Fuel enters a model engine's carburettor through a ring-shaped hose fitting, which a hollow M5 screw clamps to the body. Both flat sides of the fitting need a seal.

- Screw stem: 5.0 mm diameter.
- Fitting: flat faces 7.15 mm across with a 5.1 mm hole.
- Under the screw's hexagon: a flat face 7.0 mm across.
- On the body: a flat machined seat about 8 mm across.
- The same seal should serve both places.
- Fuel at 0.3 bar: methanol, nitromethane and oil.
- The owner turns the fitting to suit the hose and tightens it again by hand.
- Two per engine, 10,000 a year.

Metal faces this small seal well with a soft metal ring between them. Aluminium 1050-H14 yields into the turning marks of the harder faces and doesn't swell in methanol as a rubber might.

At 10,000 a year it is stamped from strip, 0.46 mm thick. The 5.1 mm bore slips over the 5.0 mm stem and centres the ring. The outside is 7.5 mm, a little over the fitting's 7.15 mm flat and inside the body's seat, so the smaller face is always fully covered.

Under the hexagon the ring bears from 5.1 to 7.0 mm, about 18 mm². That small area lets a light screw torque press it hard. Each retightening flattens it further, so it is a part to replace when it weeps.

The part in FreeCAD (millimetres):

```python
"""Banjo washer."""

import FreeCAD as App
import Part
from FreeCAD import Vector

WASHER_T = 0.46
WASHER_D = (5.1, 7.5)

washer = Part.makeCylinder(WASHER_D[1] / 2, WASHER_T).cut(
    Part.makeCylinder(WASHER_D[0] / 2, WASHER_T)
)

result = washer
Part.show(result)
```
